A pawl that locks a cord drum rocks 13 degrees on this shaft, twice per walking stride. The clutch is worn on the leg, so mass matters. Heights are from the back of the base plate.
- Lower bearing: 8 x 12 x 3.5 mm, from 0 to 3.5 mm, inner ring 9.4 mm across.
- Upper bearing: 8 x 16 x 5 mm, from 18.8 to 23.8 mm, inner ring 10.2 mm across. It stays in a cover that is lifted off by hand for adjustment. Allow 0.2 mm of end play.
- Pawl: hardened steel, 2 mm thick, ground 9.0 mm bore, its underside at 16.4 mm. It must be square to the shaft and must not slip on it.
- Load: 430 N sideways from the pawl.

Twenty-four are needed a year.

The pawl sits close to the upper bearing, which takes about 344 of the 430 N. The highest bending stress is at the step just below that bearing: 344 N × 2.7 mm on an 8 mm journal with a 6 mm bore gives 27 MPa. The 0.03 mm press under the pawl stresses the wall far more, with about 250 MPa of hoop compression at the bore, but 7075-T6 yields only near 500 MPa. A hollow 7075 shaft is enough.

A thin pawl needs a firm seat, so a 10.5 mm collar, 1 mm thick, supports it from below at 16.4 mm and squares it up. The pawl is pressed onto a 9.03 mm seat. The press carries little torque, because the bearings let the whole shaft rock with the pawl.

Below the collar the body is 9.4 mm, the size of the lower bearing's inner ring, so it rests on that ring alone. The lower journal is 8.005 mm for a light press; the upper is 7.99 mm, so its bearing slides off with the cover. The upper shoulder stops at 18.6 mm, which gives the end play. It is turned from both ends in a collet.

CAD program (CadQuery, mm):

```python
"""Pawl shaft."""

import cadquery as cq

PRESS = 0.03
LEAD_IN = 0.3
COVER_Z = 19.9
BEARING_BORE = 8
BEARING_W = 3.5
INNER_RING_D, SHAFT_BORE, END_PLAY, BEARING_FIT = 9.4, 6, 0.2, 0.005
PAWL_BEARING = (10.2, 16, 5, 18, 1.1)  # F688ZZ over the pawl, which takes the whole cord's pull: inner ring, outside, width, flange and its thickness; 590 N static
JOURNAL_D, COVER_JOURNAL_D = BEARING_BORE + BEARING_FIT, BEARING_BORE - 2 * BEARING_FIT  # the cover lifts off with its bearings
ARM_Z = 13.5
ARM_T, RATCHET_T = 1.2, 2.5
RATCHET_Z = ARM_Z + 2 * ARM_T
PAWL_BORE = 9
PAWL_T = 2
PAWL_Z = RATCHET_Z + RATCHET_T - PAWL_T  # two thin arms that turn with the drum pass under the pawl
PAWL_COLLAR_D, COLLAR_L = 10.5, 1


def turned(profile):
    """A solid of revolution about z from its corners (radius, z)."""
    return cq.Workplane("XZ").polyline(profile).close().revolve(360, (0, 0), (0, 1))


PAWL_BEARING_Z = COVER_Z - PAWL_BEARING[4]
PAWL_SHAFT_L = PAWL_BEARING_Z + PAWL_BEARING[2]


def pawl_shaft_profile():
    r, body, collar, seat, outer = (d / 2 for d in (JOURNAL_D, INNER_RING_D, PAWL_COLLAR_D, PAWL_BORE + PRESS, COVER_JOURNAL_D))
    shoulder = PAWL_BEARING_Z - END_PLAY
    return [(r - LEAD_IN, 0), (r, LEAD_IN), (r, BEARING_W), (body, BEARING_W), (body, PAWL_Z - COLLAR_L), (collar, PAWL_Z - COLLAR_L), (collar, PAWL_Z), (seat, PAWL_Z),
            (seat, shoulder - LEAD_IN), (seat - 0.1, shoulder), (outer, shoulder), (outer, PAWL_SHAFT_L - LEAD_IN), (outer - LEAD_IN, PAWL_SHAFT_L)]


shaft = (
    turned([(0, 0), *pawl_shaft_profile(), (0, PAWL_SHAFT_L)])
    .faces(">Z").workplane(origin=(0, 0, 0))
    .hole(SHAFT_BORE)
)

result = shaft
```
